Grippers and tools are bolted to the last face of a 3 kg robot arm. The part that offers this face sits on the tool drive's output and is handled at every tool change.

- Tool side: ISO 9409-1-31.5-4-M5, that is a Ø40 h8 spigot, Ø20 H7 recess, four M5 on a 31.5 mm circle and one Ø5 dowel hole between two of them.
- Drive side, 13.5 mm behind the tool face: Ø38 output disc with a Ø16 centring bore, 2 mm deep, and six M3 threads, 5.5 mm deep. They too lie on a 31.5 mm circle, at 16° either side of 90, 180 and 270° from the dowel.
- Screws to the drive must be reachable from the tool side and lie below the tool face.
- Torque: 12 N m at peak.
- Indoors, no coating on the fits.
- 1,000 a year.

Both hole patterns share one circle, so room between them sets the layout. The M5 holes stand at 45° to the dowel, and each drive screw is 29° from its nearest M5. On this circle that is 7.9 mm between centres, which leaves 2.4 mm of metal between a 6 mm screw seat and an M5 thread.

The drive screws' seats lie 7.5 mm below the tool face, on 6 mm of metal. At 3.8 kN each and a friction of 0.15, six hold 6 × 3.8 × 0.15 × 15.75 = 54 N m, well over 12.

The part is turned from 303 stainless, since its fits must stay bare and tools rub on them. The spigot is 39.98 mm, the middle of h8. A 15.96 mm pilot, 1.5 mm long, centres it on the drive. The recess is 6 mm deep, with a 10 mm hole through the middle. A dot on the rim shows the axis's origin.

CAD program (CadQuery, mm):

```python
"""Tool flange. The tool face lies at z = -85 and looks down; the drive's output disc begins at z = -71.5. z = 0 is where the arm's last three axes meet."""

import math
import cadquery as cq

FLANGE_DROP = 85
ORIGIN_DOT = 2.5
PLAY = 0.04
PITCH = 0.8  # M5
CLEARANCE = 3.4  # M3
DOWEL_D = 5
OUT_Z = -71.5
TOOL_D, UNDER, PCD, RECESS, DEEP = 40, 0.02, 31.5, 20, 6  # ISO 9409-1-31.5-4-M5; the spigot is turned to the middle of h8
BORE = 10
LEAD = 0.3


def polar(r, angle):
    return r * math.cos(math.radians(angle)), r * math.sin(math.radians(angle))


def ring_of(pcd, count, start=0):
    return [polar(pcd / 2, start + 360 * k / count) for k in range(count)]


def spun(profile):
    """A profile of (radius, height) turned about the z axis."""
    return cq.Workplane("XZ").polyline(profile).close().revolve(360, (0, 0, 0), (0, 1, 0))


def drill_point(d, angle=140):
    return d / 2 / math.tan(math.radians(angle / 2))


def holes(workplane, points, profile):
    """The turned profile, set at each point of the workplane."""
    tool = spun(profile).val()
    return workplane.pushPoints(points).eachpoint(lambda loc: tool.moved(loc), True)


def tapped(workplane, points, m, pitch, thread):
    core, depth = m / 2 - pitch / 2, thread + 3 * pitch
    return holes(workplane, points, [(0, -depth - drill_point(2 * core)), (core, -depth), (core, -thread), (m / 2, -thread), (m / 2, 0), (0, 0)])


def reamed(workplane, points, d, depth):
    core = d / 2 - 0.1
    return holes(workplane, points, [(0, -depth - 1 - drill_point(2 * core)), (core, -depth - 1), (core, -depth), (d / 2, -depth), (d / 2, 0), (0, 0)])


def drilled(workplane, points, d, depth, over, point):
    return holes(workplane, points, [(0, -depth - drill_point(d, point)), (d / 2, -depth), (d / 2, over), (0, over)])


FLANGE_PILOT = (16, 1.5)
FLANGE_SCREW_SEAT = OUT_Z - 6
TOOL_SCREWS, TOOL_DOWEL = ring_of(PCD, 4, 45), [(PCD / 2, 0)]
FLANGE_SCREWS = [polar(PCD / 2, angle + side * 16) for angle in (90, 180, 270) for side in (-1, 1)]

rim = (TOOL_D - UNDER) / 2
pilot = (FLANGE_PILOT[0] - PLAY) / 2
top = OUT_Z + FLANGE_PILOT[1]
floor = DEEP - FLANGE_DROP

outer = [
    (rim - LEAD, -FLANGE_DROP),
    (rim, -FLANGE_DROP + LEAD),
    (rim, OUT_Z - LEAD),
    (rim - LEAD, OUT_Z),
    (pilot, OUT_Z),
    (pilot, top - LEAD),
    (pilot - LEAD, top),
]
inner = [
    (RECESS / 2 + LEAD, -FLANGE_DROP),
    (RECESS / 2, -FLANGE_DROP + LEAD),
    (RECESS / 2, floor),
    (BORE / 2 + LEAD, floor),
    (BORE / 2, floor + LEAD),
    (BORE / 2, top - LEAD),
    (BORE / 2 + LEAD, top),
]

# The tool face, looking down; its coordinates are x and -y
tool_face = cq.Workplane(cq.Plane((0, 0, -FLANGE_DROP), (1, 0, 0), (0, 0, -1)))
# At the tool axis's origin the mark stands under a dot on the arm's wrist
mark_plane = cq.Workplane("YZ", origin=(TOOL_D / 2, 0, OUT_Z - 2.5))

result = (
    spun(outer + inner[::-1])
    # Screws and their seats
    .copyWorkplane(tool_face)
    .pushPoints(FLANGE_SCREWS)
    .cboreHole(CLEARANCE, 6, FLANGE_DROP + FLANGE_SCREW_SEAT)
    # Tool screws, ISO 9409
    .cut(tapped(tool_face, TOOL_SCREWS, 5, PITCH, 8))
    # Tool dowel, ISO 9409
    .cut(reamed(tool_face, TOOL_DOWEL, DOWEL_D, 7))
    # Origin mark
    .cut(drilled(mark_plane, [(0, 0)], ORIGIN_DOT, 1, over=1, point=118))
)
```
